Drops from a pump's shaft seal can creep along the shaft into the bearing frame. This part turns with the shaft and throws them off.

Measure from the end of the shaft sleeve, positive towards the bearings. The sleeve is 34.92 mm outside. The shaft is 27.97 mm from 0 to 3 mm, then rises in a cone to 32 mm. The drops leave a 39 mm hole in the seal housing, 4 mm before the datum. The frame's nose is at 5 mm, with a 36 mm opening round the shaft. The space round the part is 114 mm across and drains below. Speed is up to 3500 rpm. The part must stay in place by itself and be pushed on by hand over the 27.97 mm end.

A flat rubber washer does the whole job. It is cut from 3 mm NBR sheet on a steel-rule die, which needs no mould.

The 26 mm bore stretches about 8% over the 27.97 mm shaft, so it grips and turns with it. The 3 mm thickness fills the space between the sleeve's end and the cone, which keep the washer from wandering. It also shuts the sleeve's open end.

At 52 mm across it overlaps both the 39 mm hole that the drops come from and the 36 mm opening into the frame. There is no straight way past it along the shaft. Its rim runs at 9.5 m/s at 3500 rpm and flings the liquid outward to the drain. It clears the housing by 4 mm and the frame's nose by 2 mm.

The part in OpenSCAD (millimetres):

```openscad
// Deflector.

$fn = 96;

// between the shaft's cone and the sleeve, whose open end it shuts
deflector_d = 52;
deflector_bore = 26;
deflector_t = 3;

module deflector() {
    rotate([90, 0, 90])
        linear_extrude(deflector_t)
            difference() {
                circle(d = deflector_d);
                circle(d = deflector_bore);
            }
}

deflector();
```
